On a spraying drone, this part carries a rear arm's fold well outside the hub, and a satellite antenna on top. Datum: its outer end; distances run inward along the arm's axis.
- Two hub plates, 40 mm apart, hold it from above and below by M4 screws at 84 and 119 mm, 18 mm either side of the axis.
- The fold has a spigot of 33.8 mm diameter, 35 mm long, to be bonded in at the outer end. M4 screws go into it from both sides at 24 mm.
- The antenna's foot needs four M3 threads in an 18 x 36 mm pattern centred at 43 mm. Its lead passes down inside.
- The arm's power leads run right through.
- A cover has an opening 49 mm wide for it, sealed with 3 mm foam tape.
- The rotor lifts with 215 N, 575 mm beyond the outer end.
- Spray and rain; 2,000 a year.

Its section is the same from end to end, so I extrude it in 6061-T6 and saw it to 129 mm, which leaves 10 mm beyond the last screws.

The height is 40 mm, to fill the gap between the plates. A width of 45 mm leaves 2 mm a side in the cover's opening and squeezes the 3 mm tape. The corners beside the round bore are thick enough for M4 threads 8 mm deep, so no nuts are needed inside.

The extruded bore is 33.2 mm. Only the outer 37 mm is bored to 34 mm, which gives the spigot a true seat with 0.1 mm of glue a side and 2 mm to spare at its end.

At the outer plate screws the moment is 215 N x 659 mm = 142 N m. With the screw holes taken off, that is about 19 MPa, so the section is stiff rather than highly stressed. A 12 mm hole on top takes the antenna's lead. All holes are drilled in a jig before anodising.

The part in CadQuery (millimetres):

```python
"""Long socket. x runs outward along the arm from the inner end, so the brief's datum lies at x = 129; z points up."""

import cadquery as cq

M4_FREE = 4.5
PITCH, RUN_OUT = {3: 0.5, 4: 0.7}, 3  # ISO threads; pitches drilled past a thread
LEAD_IN = 0.6
BORE_STOCK = 0.4
RAIL_H = 40
SOCKET_W, SOCKET_BORE, SOCKET_L = 45, 34, 129
SOCKET_SCREWS, SOCKET_SCREW_Y = (10, 45), 18  # from the inner end
ROOT_SCREW_X, SOCKET_SEAT = 24, 37  # from the socket's mouth
ANTENNA_X = 43
MAST_SCREWS = (18, 36)

SOCKET_PATTERN = [(x, s * SOCKET_SCREW_Y) for x in SOCKET_SCREWS for s in (1, -1)]


def tapped(d, depth):
    """Sizes of a blind tapped hole for cboreHole: the thread, with its tapping drill running on past it."""
    return d - PITCH[d], d, depth, depth + RUN_OUT * PITCH[d]


socket = (
    cq.Workplane("YZ")
    .rect(SOCKET_W, RAIL_H)
    .extrude(SOCKET_L)
    .edges("|X")
    .fillet(1)
    .faces(">X")
    .workplane(origin=(0, 0, 0))
    .hole(SOCKET_BORE - 2 * BORE_STOCK)
)

# A bore with a lead-in.
seat = (
    cq.Workplane("XY")
    .polyline([
        (SOCKET_L, 0),
        (SOCKET_L, SOCKET_BORE / 2 + LEAD_IN),
        (SOCKET_L - LEAD_IN, SOCKET_BORE / 2),
        (SOCKET_L - SOCKET_SEAT, SOCKET_BORE / 2),
        (SOCKET_L - SOCKET_SEAT, 0),
    ])
    .close()
    .revolve(360, (0, 0, 0), (1, 0, 0))
)
socket = socket.cut(seat)

for side in (">Z", "<Z"):
    socket = (
        socket.faces(side)
        .workplane(origin=(0, 0, 0))
        .pushPoints(SOCKET_PATTERN)
        .cboreHole(*tapped(4, 8))
    )

socket = (
    socket.faces(">Y")
    .workplane(origin=(SOCKET_L - ROOT_SCREW_X, 0, 0))
    .hole(M4_FREE)
)

socket = (
    socket.faces(">Z")
    .workplane(origin=(SOCKET_L - ANTENNA_X, 0, 0))
    .rarray(*MAST_SCREWS, 2, 2)
    .cboreHole(*tapped(3, 7))
    .faces(">Z")
    .workplane(origin=(SOCKET_L - ANTENNA_X, 0, 0))
    .hole(12, 8)
)

result = socket
```
